- Centre of a side brush that flicks dirt from a room's edges toward a robot vacuum's slot. The owner pulls it off to clear hair and pushes it back, without tools.
- Datum: floor; the brush's axis is upright.
- Drive post: below a round shoulder, 6.9 mm across, at z 14.5 it is 4 mm square, and tapers to 3.8 at z 5.7; its tip, at z 3.2, is 2.4 square. A groove round it at z 4.7 to 5.7 is deepest at z 5, where it leaves 2.6 square.
- Recess above: roof at z 16, radius 17.9 there and 19.3 at z 8.
- Bristles: four nylon tufts, 3 mm thick, stapled in; they must sweep the floor out to a radius of 75 mm.
- Torque: 6 mN m, 26 when jammed, at 150 rpm.
- Should stay on in use; about 7 N to remove.
- 400,000 a year; no side slides in its tooling.

Repeated snapping decides the material: polypropylene bends many times without cracking.

- A socket 4.1 mm square takes the torque, so the catch carries only the pull.
- Two fingers, 2.4 mm wide at the root and 1.5 at the tip, hang in the socket's walls and click into the post's groove. Their sloping flanks should let go at about 7 N, which is to be tested. They are moulded through windows whose sides shut at 3 degrees, without slides.
- Four holes of 2.9 mm grip the 3 mm tufts. They are drilled after moulding and slope down by 15 degrees. Straight bristles would end 11 mm below the floor at a radius of 75 mm, so the floor bends them and they stay pressed on it.
- Ribs inside and lugs outside give each tuft about 7.5 mm of depth.
- A skirt, 26 mm across, rises to z 15.2 in the recess and helps to keep hair from the post.

The model, in build123d:

```python
"""Brush hub. The tufts' holes are drilled, and point down at the floor."""

import math
from build123d import *

THIN = 1.5
DRAFT, FINE, SHUT = 1, 0.7, 3  # degrees: walls; ribs, bosses and bores; faces on which the mould's halves shut
SLIP = 0.1
TIGHT = 0.1
BRUSH_WELL_Z = 16
POST_SQUARE = 4
POST_GROOVE_Z = (4.7, 5, 5.7)
HUB_TOP = 14.5
HUB_D, HUB_Z, HUB_WAIST_Z, HUB_BARB, FINGER_W, FINGER_Z = 26, 2.6, 8.2, 0.6, 2.4, HUB_TOP - 2
TUFTS = 4
TUFT_D = 3
TUFT_Z = 9.3
TUFT_TILT = 15
TUFT_ROOT = (7, 14.5)


def both_sides(side, *middle):
    """The arcs of one side, those on the centre line, and the mirrored side."""
    return [*side, *middle, *[(-x, y, r) for x, y, r in reversed(side)]]


def mirrored(x, y):
    return [(x, y), (-x, y)]


def polar(r, angle):
    return r * math.cos(math.radians(angle)), r * math.sin(math.radians(angle))


def outline(arcs, grow=0):
    """The face inside a belt that runs anticlockwise round arcs (x, y, radius); a negative radius is a hollow."""
    rounds = [(Vector(x, y), r + grow) for x, y, r in arcs]
    pairs = list(zip(rounds, rounds[1:] + rounds[:1]))
    normals = [math.degrees(math.atan2((b - a).Y, (b - a).X) - math.acos((p - q) / (b - a).length)) for (a, p), (b, q) in pairs]
    edges = []
    for ((a, p), (b, q)), arrive, leave in zip(pairs, normals, normals[1:] + normals[:1]):
        sweep = (leave - arrive) % 360 - 360 * (q < 0)
        arc = [b + Vector(polar(q, arrive + sweep * t)) for t in (0, 0.5, 1)]
        edges += [Edge.make_line(a + Vector(polar(p, arrive)), arc[0]), Edge.make_three_point_arc(*arc)]
    return Face(Wire(edges))


def rounded(w, l, r, grow=0):
    x, y = w / 2 - r, l / 2 - r
    return outline(both_sides([(x, -y, r), (x, y, r)]), grow) if r else Face.make_rect(w + 2 * grow, l + 2 * grow)


def at_height(shapes, z):
    return shapes.filter_by_position(Axis.Z, z - 0.01, z + 0.01)


def prism(face, z0, z1, draft=DRAFT, mode=Mode.ADD, corner=0):
    """Extrudes a face from z0 to z1, at each current location; it narrows toward z1 by the draft, and corner rounds its edge there."""
    solid = Solid.extrude(Pos(0, 0, z0) * face, (0, 0, z1 - z0))
    if draft:
        solid = solid.draft([f for f in solid.faces() if abs(f.normal_at().Z) < 0.5], Plane((0, 0, z0), z_dir=(0, 0, z1 - z0)), draft)
    add(solid.fillet(corner, at_height(solid.edges(), z1)) if corner else solid, mode=mode)


def pocket(face, z0, z1, draft=DRAFT, corner=0):
    prism(face, z0, z1, draft, Mode.SUBTRACT, corner)


def boss(d, z0, z1, draft=DRAFT, mode=Mode.ADD, corner=0):
    prism(Face(Wire.make_circle(d / 2)), z0, z1, draft, mode, corner)


def hole(d, z0, z1, draft=0, corner=0):
    boss(d, z0, z1, draft, Mode.SUBTRACT, corner)


def turned(*points, mode=Mode.ADD):
    """Revolves a profile of (radius, z) or (radius, z, fillet) about z, at each current location."""
    with BuildSketch(Plane.XZ, mode=Mode.PRIVATE) as profile:
        Polygon(*[p[:2] for p in points], align=None)
        for r, z, corner in (p for p in points if len(p) == 3):
            fillet(profile.vertices().sort_by_distance((r, z, 0))[0], corner)
    add(Solid.revolve(profile.sketch.face(), 360, Axis.Z), mode=mode)


def extruded(width, *points):
    """Extrudes a profile of (x, z) evenly along y, at each current location."""
    add(Solid.extrude(Face(Wire.make_polygon([(x, -width / 2, z) for x, z in points])), (0, width, 0)))


def tapered(width, root, tip, *points):
    """A catch, or the steel beside it: a profile of (x, z) whose width along y narrows from z = root toward z = tip by the shut-off's angle."""
    with BuildPart(mode=Mode.PRIVATE) as arm:
        extruded(2 * width, *points)
        prism(rounded(4 * max(abs(x) for x, _ in points), width, 0), root, tip, SHUT, Mode.INTERSECT)
    return arm.part


def lean(height, draft=DRAFT):
    return height * math.tan(math.radians(draft))


TUFT_LINE = Pos(0, 0, TUFT_Z) * Rot(0, 90 + TUFT_TILT, 0)


def finger_windows():
    """The room round the brush hub's two fingers."""
    with BuildPart(mode=Mode.PRIVATE) as windows:
        with Locations(*mirrored(3, 0)):
            prism(rounded(3.1, POST_SQUARE + 0.9, 0), HUB_Z, FINGER_Z, SHUT)
    return windows.part


def fingers(*points):
    finger = tapered(FINGER_W, FINGER_Z, HUB_Z, *points)
    return [Rot(0, 0, turn) * finger for turn in (0, 180)]


def hub_moulding():
    """The square socket takes the torque; two fingers hang in its walls and click into the post's groove, whose 63 degree flank should hold about 7 N."""
    r, floor, side, (low, crest, high) = HUB_D / 2, HUB_Z + THIN, (POST_SQUARE + SLIP) / 2, POST_GROOVE_Z
    with BuildPart() as hub:
        turned((0, HUB_Z), (r - 0.2, HUB_Z, 1.5), (r, HUB_WAIST_Z), (r - 0.15, BRUSH_WELL_Z - 0.8), (r - 1.4, BRUSH_WELL_Z - 0.8), (r - 1.6, floor), (0, floor))
        boss(8.2, floor, HUB_TOP)
        with PolarLocations(r / 2 + 1.9, TUFTS):  # a rib inside and a lug outside for each tuft
            prism(rounded(r - 5.8, TUFT_D + 2, 0), floor, TUFT_Z + 0.5)
        with PolarLocations(r + 0.5, TUFTS):
            prism(rounded(4, TUFT_D + 2, 0), HUB_WAIST_Z, HUB_Z)
        with PolarLocations(0, TUFTS), Locations(TUFT_LINE):
            hole(4 * TUFT_D, TUFT_ROOT[1], HUB_D)
        pocket(rounded(2 * side, 2 * side, 0.4), HUB_TOP, crest, FINE)
        pocket(rounded(2 * side, 2 * side, 0.4), HUB_Z, crest, 0)
        add(finger_windows(), mode=Mode.SUBTRACT)
        add(fingers((side - 0.02, FINGER_Z), (side - 0.1, high), (side - 0.1 - HUB_BARB, crest), (side - 0.1, low), (side + 0.1, floor), (side + 0.9, floor), (side + 1.1, FINGER_Z)))
    return hub.part


r = (TUFT_D - TIGHT) / 2
with BuildPart() as hub:
    add(hub_moulding())
    with PolarLocations(0, TUFTS), Locations(TUFT_LINE):
        turned((0, TUFT_ROOT[0] - lean(r, 31)), (r, TUFT_ROOT[0]), (r, HUB_D), (0, HUB_D), mode=Mode.SUBTRACT)

result = hub.part
```
